- Covers the loading well of a cell counter, keeps room light out, and signals that it is shut.
- Datum: pivot axis; x forward down the housing's slope, z square to it, y across.
- Pivots: two pin heads, 7.25 mm diameter, y ±32 to ±35, beside housing lugs from ±22.5 to ±32 with eyes of 4 mm radius.
- Shuts on a drum of radius 95 centred at x 31.5, z −107.5. The well is about 50 mm wide.
- Behind x 24 the skirts lie over a flat ledge at z −12.8, which an 8 mm radius blends into the tower's face at x −8. The tower's crown is at z 6.5, its front edge bevelled 5 x 3 mm.
- Must clear a loaded cassette: barrel up to z −18 from x 21 to 80, tip to x 116 at z −34.
- A reed switch at x 112.5, y 0, z −85.5 needs a 6 x 10 mm magnet within 20 mm when shut.
- Opens about 150° and leans on a tower behind; lifted with under 5 N, shut by its weight; 20 N on the raised edge.
- Wiped with 70% ethanol. 800 a year.

One moulding in PC-ABS, coloured through, gives a tough cover with no paint to wear at the lip. I pull it along the front wall, so that wall and the skirts need only 0.7° of draft. The top is 2.3 mm thick and the skirts 3 mm; it is about 71 mm wide, which takes in the lugs and pin heads.

The top curves from a knuckle of 6.6 mm radius round the pivot, over the cassette, to a lip 174 mm out, where a finger lifts it. The skirts follow the drum to within 0.4 mm, clear the ledge behind it by 0.7 mm and shade the well without a seal that would add force.

The knuckle is notched where the lugs stand. The pivot holes are drilled afterwards to 7.5 mm, for 0.25 mm of play on the pin heads. Two 1.2 mm ribs inside the front wall, 10.2 mm apart, locate the magnet, 17 mm from the switch.

The part in CadQuery (millimetres):

```python
"""Lid. The origin is on the pivot axis; z is the pull of the mould, along the front wall, and leans 24 degrees forward of the brief's z."""

from math import copysign, cos, radians, sin, sqrt, tan

import cadquery as cq

DRUM_R = 95
PIVOT = (-31.5, 107.5)
LID_PULL = 24
LID_HALF, LID_T, SKIRT_T, LID_DRAFT, LID_GAP, LID_EDGE_R, LID_LAND = 35.5, 2.3, 3, 0.7, 0.4, 0.8, 1.5
KNUCKLE_R, KNUCKLE_FROM, KNUCKLE_NOTCH = 6.6, 155, 115
LID_BENDS = [(7, 92), (18, -32), (157, -59)]  # radius and turn of each arc
HEEL, LID_WALL_X, LID_TIP_X, LID_TIP_SAG = [(-7.6, -3), (-6.3, -8.5)], 156, 174, 4
LUG_IN = 22.5
MAGNET_D, MAGNET_L, MAGNET_Z, RIB_T = 6, 10, -22, 1.2  # on the front wall, 17 from the lid switch
PIN_HEAD_D = 7.25
PIN_PLAY = 0.25


def slope(degrees):
    return tan(radians(degrees))


def polar(r, degrees):
    return r * cos(radians(degrees)), r * sin(radians(degrees))


LID_SIDE = cq.Plane(
    origin=(0, 0, 0),
    xDir=(cos(radians(LID_PULL)), 0, sin(radians(LID_PULL))),
    normal=(0, -1, 0),
)
MAGNET_X = LID_WALL_X - SKIRT_T + (60 - MAGNET_Z) * slope(LID_DRAFT) - MAGNET_D / 2


def lid_top(inset=0):
    """The curve from the knuckle to the lip."""
    x, y = polar(KNUCKLE_R - inset, KNUCKLE_FROM)
    heading = KNUCKLE_FROM - 90
    points = [(x, y)]  # the start, then the middle and end of each arc
    for radius, turn in [(KNUCKLE_R, 30 - KNUCKLE_FROM), *LID_BENDS]:
        radius += copysign(inset, turn)
        for half_turn in (turn / 4, turn / 2):
            dx, dy = polar(2 * radius * sin(radians(abs(half_turn))), heading + half_turn)
            points.append((x + dx, y + dy))
        x, y = points[-1]
        heading += turn
    return points


def draw_arcs(sketch, points):
    for middle, end in zip(points[1::2], points[2::2]):
        sketch = sketch.threePointArc(middle, end)
    return sketch


def on_wall(centre, radius):
    """The upper point where the front wall meets a circle."""
    wall_x, wall_y = polar(LID_WALL_X, -LID_PULL)
    ux, uy = polar(1, 90 - LID_PULL - LID_DRAFT)
    x, y = wall_x - centre[0], wall_y - centre[1]
    along = x * ux + y * uy
    t = sqrt(along**2 - x**2 - y**2 + radius**2) - along
    return wall_x + t * ux, wall_y + t * uy


def lid_profile():
    """The lid from the side, through its whole width."""
    top, under, centre = lid_top(), lid_top(LID_T), (-PIVOT[0], -PIVOT[1])
    bend_r = LID_BENDS[-1][0]
    lip = polar(bend_r, 30 + sum(turn for _, turn in LID_BENDS))
    root = on_wall((top[-1][0] - lip[0], top[-1][1] - lip[1]), bend_r - LID_T)
    rest = on_wall(centre, DRUM_R)
    sole_y = centre[1] + DRUM_R + LID_GAP
    outline = (
        cq.Workplane("XY", origin=(0, 0, -2 * LID_HALF))
        .moveTo(1, sole_y)
        .lineTo(centre[0], sole_y)
        .tangentArcPoint(rest, relative=False)
        .lineTo(*root)
        .radiusArc(under[-1], bend_r - LID_T)
        .lineTo(*top[-1])
    )
    profile = (
        draw_arcs(outline, top[::-1])
        .spline(
            [*HEEL, (1, sole_y)],
            tangents=[polar(1, KNUCKLE_FROM + 90), (1, 0)],
            includeCurrent=True,
        )
        .close()
        .extrude(4 * LID_HALF)
    )
    return cq.Workplane(obj=profile.val().moved(cq.Location(LID_SIDE)))


def lid_plan(z):
    """The lid from above, at height z."""
    half, grow = LID_HALF - 60 * slope(LID_DRAFT), (60 - z) * slope(LID_DRAFT)
    tip_r = (half**2 + LID_TIP_SAG**2) / (2 * LID_TIP_SAG)
    half += grow
    side = LID_TIP_X - tip_r + sqrt((tip_r + grow) ** 2 - half**2)
    return (
        cq.Workplane("XY", origin=(0, 0, z))
        .moveTo(side, half)
        .lineTo(-20 - grow, half)
        .lineTo(-20 - grow, -half)
        .lineTo(side, -half)
        .threePointArc((LID_TIP_X + grow, 0), (side, half))
        .close()
        .val()
    )


def lid_outside():
    body = cq.Workplane(obj=cq.Solid.makeLoft([lid_plan(-60), lid_plan(60)])).intersect(lid_profile())
    body = body.edges().sort(lambda e: e.Length())[-2:].fillet(LID_EDGE_R)
    foot = body.vertices("<Z").val().Center().z + LID_LAND
    return body.cut(cq.Workplane("XY", origin=(0, 0, foot - 50)).box(600, 200, 100))  # blunts the foot of the front wall


def flared_block(origin, length, width, height, draft):
    """A block that widens away from its origin."""
    grow = 2 * abs(height) * slope(draft)
    return (
        cq.Workplane("XY", origin=origin)
        .rect(length, width)
        .workplane(offset=height)
        .rect(length + grow, width + grow)
        .loft()
    )


def lid_moulding():
    room = flared_block(
        (LID_WALL_X - SKIRT_T - 100, 0, 60),
        200,
        2 * (LID_HALF - SKIRT_T - 60 * slope(LID_DRAFT)),
        -120,
        LID_DRAFT,
    )
    under = lid_top(LID_T)
    below = (
        draw_arcs(cq.Workplane(LID_SIDE).workplane(offset=-2 * LID_HALF).moveTo(*under[0]), under)
        .lineTo(120, -130)
        .lineTo(-20, -20)
        .lineTo(*polar(20, KNUCKLE_FROM))
        .close()
        .extrude(4 * LID_HALF)
    )
    rib = flared_block(  # two ribs locate the magnet, which is glued in
        (MAGNET_X + MAGNET_D / 2, (MAGNET_L + RIB_T + 0.2) / 2, MAGNET_Z - MAGNET_D / 2 - 0.5),
        2 * MAGNET_D,
        RIB_T,
        50,
        0.5,
    )
    room = room.intersect(below).cut(rib).cut(rib.mirror("XZ"))
    notch = (  # the knuckle clears the lugs
        cq.Workplane(LID_SIDE)
        .workplane(offset=LUG_IN - 0.5)
        .polyline([(0, 0), polar(10, KNUCKLE_NOTCH), polar(10, KNUCKLE_FROM + 5)])
        .close()
        .extrude(LID_HALF - SKIRT_T - LUG_IN + 0.3)
    )
    return lid_outside().cut(room).cut(notch).cut(notch.mirror("XZ"))


pin = (
    cq.Workplane("XZ", origin=(0, 1.5 * LID_HALF, 0))
    .circle((PIN_HEAD_D + PIN_PLAY) / 2)
    .extrude(3 * LID_HALF)
)

result = lid_moulding().cut(pin)
```
